At each corner of an oil tank a narrow hollow chamber sticks out sideways and feeds the outermost cooling fins. I need the bar that forms the chamber's floor; turned over, it also forms the ceiling. That makes 2,400 a year.

Start from the tank's flat side, where the bar's inner end is welded. That side reaches only 25 mm up the bar's end; above it the chamber opens to the tank. The outer face of the chamber's upright is 360 mm away. The upright will be cut from whatever section you choose and meets your bar at a right angle. The two skins, a 1.5 mm finned wall and a 5 mm plate, lie against the bar's sides, 80 mm apart between their inner faces. Their lower edges are 15 mm above its underside, and each needs at least 15 mm of flat to lap.

The fins are 1,000 mm high; don't cover more than 50 mm of them at this end. Oil pressure is 40 kPa. The bar also carries 0.6 kN, centred 190 mm out.

A trough shape does all of this: a floor to hold oil and two upstands for the skins. So I take S235 channel, 80 × 40 mm with 4 mm walls, lying on its back.

The 80 mm width sets the skins' spacing directly. The 40 mm flanges rise 25 mm past the skins' lower edges. That is enough lap for a seam, and covers only 25 mm of each fin.

Strength isn't critical. Pressure on the 72 mm wide floor gives 0.04 × 72² / (2 × 4²) = 6.5 MPa. The weight, carried by this bar alone, gives 600 × 190 / 3,230 = 35 MPa in the full section. At the tank only the lowest 25 mm is welded, which gives 600 × 190 / 1,270 = 90 MPa, against a yield of 235 MPa.

The inner end is sawn square to butt on the tank. The outer end is mitred at 45°, so that an upright of the same section closes the corner with its flanges in line. Length is 360 mm along the back and 320 mm at the flange edges. Two saw cuts finish the piece.

The model, in OpenSCAD:

```openscad
// Wing arm: the bar that forms the chamber's floor.
// x = 0 is its mid-length, so the tank's side is at x = -180; z = 0 is its underside.

$fn = 96;

wing_w = 80;
wing_leg = 40;
wing_wall = 4;
wing_l = 360;

eps = 0.01;

// A channel along x, lying on its back; no root radii or flange taper
module channel(length, width, leg, wall) {
    rotate([90, 0, 90])
        linear_extrude(height = length, center = true)
            difference() {
                translate([-width / 2, 0])
                    square([width, leg]);
                translate([-width / 2 + wall, wall])
                    square([width - 2 * wall, leg]);
            }
}

module arm() {
    difference() {
        channel(wing_l, wing_w, wing_leg, wing_wall);

        // 45 degree mitre at the +x end, longest along the back
        rotate([90, 0, 0])
            linear_extrude(height = wing_w + 2 * eps, center = true)
                polygon([
                    [wing_l / 2 + eps, -eps],
                    [wing_l / 2 + eps, wing_leg + eps],
                    [wing_l / 2 - wing_leg - eps, wing_leg + eps]
                ]);
    }
}

arm();
```
